On each slide of a vacuum positioning stage, a screw actuator pushes the carriage from the side. This part ties the actuator to the slide's base. Datum: centre of the base's underside, z up, travel along y.

- Base flank at x = -32.5, up to z = 6, with M2.5 threads at y = ±8, z = 3.1.
- The carriage's flank runs past at x = -32.5, from z = 6.3 up.
- Actuator bush: 9.525 mm barrel on the line x = -46.5, z = 12. Its 13 mm flange seats at y = -13, facing +y; the nut's thread starts 7 mm further on.
- Motor housing: behind y = -17.5, reaching in to x = -39.
- An arm on the carriage comes back to y = -4.5 between z = 7 and 17.
- Another slide may sit on top, at z = 20.
- Thrust reaction: 30 N towards -y.
- 600 a year.

Thrust acts 14 mm out from the flank, so the holder must resist 30 x 14 = 420 N mm. Taken as a couple between the two screws, 16 mm apart, that is only 26 N, so stiffness matters more than strength. I mill it from stainless 303 bar.

A foot 5.5 mm thick lies along the base from y = -18.5 to 11. It ends at x = -38, 1 mm short of the motor housing. Above z = 6 the post steps back to x = -32.8, 0.3 mm clear of the carriage.

The post is 8 mm thick, from y = -13 to -5. That puts the nut on full thread and leaves 0.5 mm to the returning arm. It is 12 mm high, which keeps it inside the slide's height and leaves 1.2 mm above and below the bore. The bore is 9.6 mm, so the barrel slides in with 0.075 mm of play and the nut clamps its flange.

The part in build123d (millimetres):

```python
"""Holder."""

from build123d import *

CLEAR = {1.6: 1.8, 2.5: 2.9, 3: 3.4, 4: 4.5, 6: 6.5}
SIDE = 65
EDGE = 0.4
HALF = SIDE / 2
GAP = 0.3
FLANK_Z = 3.1
AXIS_X, AXIS_Z = -46.5, 12
POST_Y, POST_T, POST_H, POST_X = -13, 8, 12, -57.5
FOOT_T, FOOT_LOW, FOOT_FROM, FOOT_TO, HOLDER_SCREW_Y = 5.5, 0.4, -18.5, 11, 8
BARREL_BORE = 9.6


def facing(point, way):
    return Plane(point, z_dir=way).location


low, top = AXIS_Z - POST_H / 2, AXIS_Z + POST_H / 2
with BuildPart() as holder:
    with Locations((-HALF - FOOT_T, FOOT_FROM, FOOT_LOW)):
        Box(FOOT_T, FOOT_TO - FOOT_FROM, low - FOOT_LOW, align=Align.MIN)  # foot, on the base's flank
    with BuildSketch(Plane.XY.offset(low)) as post:  # stands clear of the carriage
        Polygon((-HALF - GAP, FOOT_FROM), (-HALF - GAP, POST_Y + POST_T), (POST_X, POST_Y + POST_T), (POST_X, POST_Y),
                (-HALF - FOOT_T, POST_Y), (-HALF - FOOT_T, FOOT_FROM), align=None)
        chamfer(post.vertices().group_by(Axis.X)[0], EDGE)
    extrude(amount=top - low)
    with Locations(facing((AXIS_X, POST_Y, AXIS_Z), (0, -1, 0))):
        Hole(BARREL_BORE / 2)
    with Locations(*[facing((-HALF, y, FLANK_Z), (1, 0, 0)) for y in (-HOLDER_SCREW_Y, HOLDER_SCREW_Y)]):
        Hole(CLEAR[2.5] / 2)

result = holder.part
```
